Two drone batteries, each 205 × 150 × 92 mm and 5.6 kg, are dropped by hand through a hatch 182 mm wide and must land in place end to end, their centres at x ±104 from the craft's middle, on 3 mm foam pads. The part that receives them lies on a deck with 18 mm bars across at x ±105 and M4 nuts at x ±105, y ±83; between the bars, and beyond them as far as x ±184, the deck is open, side rails stand with their inner faces at y ±107, the tray is lowered between two spar plates whose edges stand at x ±213, 38 mm above the deck, and 25 mm straps pass underneath and round each battery at x ±56 and ±152. A hard landing is estimated to press with 11.2 × 5.8 × 9.81 = 640 N in all, the space is dry at -20 to +40 °C, and 200 sets a year are built.

A battery lowered through a hatch can't be seen from below, so the tray has to steer it. Eight guides, four a side, rise to 40 mm and lean out 24°, which brings their tips under the hatch's edge at about 91 mm from the middle. Lower lips, 12 mm high, hold the pack's foot between them. The end walls lean only 5° and leave just over 1 mm at each pack's foot. Their tips reach x ±211.6, so the tray has over 1.3 mm at each end to pass the spar plates, and a fold that is 1° out takes 0.6 mm of it. A lean of 7° would leave only 0.1 mm there.

The deck's bars lie almost under the packs' centres and take most of the weight. The sheet only bridges between, so 1.21 mm of 5052-H32 is enough, with three large windows where nothing rests. The lips stiffen the long edges.

The screws can't sit under a pack, so a flat ear 20 mm wide reaches out to each of them through a gap in the lips.

All of it is one laser-cut blank with its walls folded up, which suits 200 a year and needs no welding.

The part in CadQuery (millimetres):

```python
"""Battery tray."""

import math
import cadquery as cq

CORNERS = [(-1, -1), (-1, 1), (1, 1), (1, -1)]
M4_CLEAR = 4.5
PLATE_R = 6
DECK_BAR_X = 105
TRAY_SCREW = (DECK_BAR_X, 83)
TRAY_HALF_L = 208.5
TRAY_HALF_W = 74
TRAY_T = 1.21
TRAY_FLARE, TRAY_LIP_H, TRAY_GUIDE_H, TRAY_END_FLARE, TRAY_END_H, TRAY_END_HALF_W = 24, 12, 40, 5, 36, 40  # the guides lead a pack in from the hatch's edge; the ends lean less, to pass between the spar plates
TRAY_LIPS, TRAY_GUIDES, TRAY_EAR = [(-200, -117), (-93, 93), (117, 200)], [(-200, -176), (-34, -10), (10, 34), (176, 200)], (20, 91)
TRAY_WINDOWS = [(-192, -120, -48, 48), (-90, 90, -48, 48), (120, 192, -48, 48)]


def window(x0, x1, y0, y1, radius=PLATE_R):
    return (
        cq.Workplane("XY", origin=((x0 + x1) / 2, (y0 + y1) / 2, 0))
        .rect(x1 - x0, y1 - y0)
        .extrude(TRAY_T)
        .edges("|Z")
        .fillet(radius)
    )


def quadrants(x, y):
    return [(sx * x, sy * y) for sx, sy in CORNERS]


def bend_radius(thickness):
    return thickness if thickness < 3 else 1.25 * thickness


def flared(half, flare, high):
    """The outline of one of the tray's walls, which leans out from a corner of its underside."""
    lean = math.radians(flare)
    slope = math.tan(math.pi / 4 - lean / 2)
    inside = bend_radius(TRAY_T)
    outside = inside + TRAY_T

    def on_bend(radius, angle):
        return (half - outside * slope + radius * math.cos(angle), outside + radius * math.sin(angle))

    angles = [-math.pi / 2, -(math.pi / 4 + lean / 2), -lean]
    top = half - TRAY_T / 2 * slope + (high - TRAY_T / 2) * math.tan(lean)
    du, dv = TRAY_T / 2 * math.cos(lean), TRAY_T / 2 * math.sin(lean)
    return [
        *(on_bend(outside, angle) for angle in angles),
        (top + du, high - dv),
        (top - du, high + dv),
        *(on_bend(inside, angle) for angle in angles[::-1]),
    ]


def bent_section(workplane, outline):
    """The section of a sheet with a wall on each side of its middle."""
    right = outline
    left = [(-u, v) for u, v in outline[::-1]]
    return (
        workplane.moveTo(*right[0])
        .threePointArc(right[1], right[2])
        .lineTo(*right[3])
        .lineTo(*right[4])
        .lineTo(*right[5])
        .threePointArc(right[6], right[7])
        .lineTo(*left[0])
        .threePointArc(left[1], left[2])
        .lineTo(*left[3])
        .lineTo(*left[4])
        .lineTo(*left[5])
        .threePointArc(left[6], left[7])
        .close()
    )


TRAY_SIDES = [(span, flared(TRAY_HALF_W, TRAY_FLARE, high)) for spans, high in ((TRAY_LIPS, TRAY_LIP_H), (TRAY_GUIDES, TRAY_GUIDE_H)) for span in spans]
TRAY_END = flared(TRAY_HALF_L, TRAY_END_FLARE, TRAY_END_H)


def tray_bottom():
    """What stays flat, with the ears that put the tray's screws beside the packs."""
    bottom = cq.Workplane("XY").rect(2 * (TRAY_HALF_L - 3 * TRAY_T), 2 * (TRAY_HALF_W - 3 * TRAY_T)).extrude(TRAY_T)
    for x in (-DECK_BAR_X, DECK_BAR_X):
        bottom = bottom.union(window(x - TRAY_EAR[0] / 2, x + TRAY_EAR[0] / 2, -TRAY_EAR[1], TRAY_EAR[1]))
    return bottom


ends = bent_section(cq.Workplane("XZ", origin=(0, TRAY_END_HALF_W, 0)), TRAY_END).extrude(2 * TRAY_END_HALF_W)
tray = tray_bottom().union(ends)
for (start, end), outline in TRAY_SIDES:
    side = bent_section(cq.Workplane("YZ", origin=(start, 0, 0)), outline).extrude(end - start)
    tray = tray.union(side)

for edges in TRAY_WINDOWS:
    tray = tray.cut(window(*edges, 2 * PLATE_R))
screws = cq.Workplane("XY").pushPoints(quadrants(*TRAY_SCREW)).circle(M4_CLEAR / 2).extrude(TRAY_T)
tray = tray.cut(screws)

result = tray
```
